Please design the window and lens of a passive infrared motion sensor for a home robot, 60,000 a year. It stands over a can 4.7 mm wide and 3.2 high, with a 5.4 mm rim, on a circuit board; 1 mm above the board begins the black face housing, with an 8.1 mm hole for this part and room for 10.4 mm below it. The housing is a ball of 42.4 mm radius whose centre lies 32.5 behind the board's face and 15.5 below the sensor, and the part should end level with it; it must split the view into several zones, so that a moving person makes the signal change, and bear 65 °C from nearby lamps.

A person is seen by far infrared, which ABS, acrylic and polycarbonate stop. Thin HDPE lets it through, stays stiff enough at 65 °C for a part without load, and can be coloured black, with a pigment that passes far infrared: the usual carbon black would swallow much of it.

The outside is a crown of 7.5 mm radius on an 8.2 mm body, tipped to follow the housing and 0.15 mm proud of it. The wall is 0.8 mm, since thicker HDPE swallows the signal. The lenslets add 0.3 mm to it, so in the middle of each the signal passes 1.1 mm of HDPE; the bought sensor's range must be checked through that.

Seven lenslets stand on the inside, one in the middle and six round it at 2.2 mm, where they collect no dirt. Each has a radius of 2.8 mm. With an index of 1.54 the focal length is 1 / (0.54 x (1/2.8 + 1/7.5)) = 3.8 mm. The middle one's focus falls a little below the can's top; the bought sensor's element must be checked against that.

A flange 10.2 mm across and 1 mm thick is trapped between board and housing.

The model, in build123d:

```python
"""Sensor dome."""

import functools
import math
from build123d import *

Z = Vector(0, 0, 1)
DRAFT, DEEP_DRAFT = 1, 0.6
FACE_R = 42.4
SENSOR_Z, SENSOR_PIT, SENSOR_D, SENSOR_CROWN, SENSOR_WALL = 15.5, 10.4, 8.2, 7.5, 0.8
LAMP_BOARD_Y = -32.5
FLANGE_T = 1
LENSLETS, LENSLET_PITCH, LENSLET_R, LENSLET_SAG = 6, 2.2, 2.8, 0.3  # a ring of six round a middle one; each focuses at 3.8


def tan(degrees):
    return math.tan(math.radians(degrees))


def polar(r, degrees):
    return r * math.cos(math.radians(degrees)), r * math.sin(math.radians(degrees))


def pins(spots, way, d, length, draft=DRAFT, mode=Mode.ADD):
    """Round bosses from each spot along way, d across at the spot and narrowing by the draft."""
    with Locations(*[Plane(spot, z_dir=way) for spot in spots]):
        foot = (Align.CENTER, Align.CENTER, Align.MIN)
        if draft:
            Cone(d / 2, d / 2 - length * tan(draft), length, align=foot, mode=mode)
        else:
            Cylinder(d / 2, length, align=foot, mode=mode)


def height(radius, x, y):
    """How high a sphere lies over a spot, both measured from the sphere's own centre."""
    return math.sqrt(radius**2 - x**2 - y**2)


CROWN_CENTRE = Vector(0, SENSOR_Z, height(FACE_R, 0, SENSOR_Z)) * (1 + (0.15 - SENSOR_CROWN) / FACE_R) - (0, SENSOR_Z, -LAMP_BOARD_Y)


def sensor_crown(wall=0):
    """Along z from the circuit board's face, its top 0.15 proud of the housing; less a wall."""
    with BuildPart() as crown:
        with Locations(CROWN_CENTRE):
            Sphere(SENSOR_CROWN - wall, rotation=(0, 90, 0))
        pins([(0, 0, 0)], Z, SENSOR_D - 2 * wall, 2 * SENSOR_CROWN, DEEP_DRAFT, Mode.INTERSECT)
    return crown.part


@functools.cache
def make_sensor_dome():
    """The motion sensor's lens: seven lenslets on its inside each throw one zone of the room on the element."""
    inner = SENSOR_CROWN - SENSOR_WALL
    with BuildPart() as dome:
        add(sensor_crown())
        pins([(0, 0, 0)], Z, SENSOR_PIT - 0.2, FLANGE_T, 0)  # flange, trapped behind the face
        with BuildPart(mode=Mode.SUBTRACT):  # lenslets
            add(sensor_crown(SENSOR_WALL))
            for x, y in [(0, 0), *[polar(LENSLET_PITCH, k * 360 / LENSLETS) for k in range(LENSLETS)]]:
                way = Vector(x, y - CROWN_CENTRE.Y, height(inner, x, y - CROWN_CENTRE.Y)) / inner
                with Locations(CROWN_CENTRE + way * (inner - LENSLET_SAG + LENSLET_R)):
                    Sphere(LENSLET_R, rotation=(0, -90, 0), mode=Mode.SUBTRACT)
    return dome.part


result = make_sensor_dome()
```
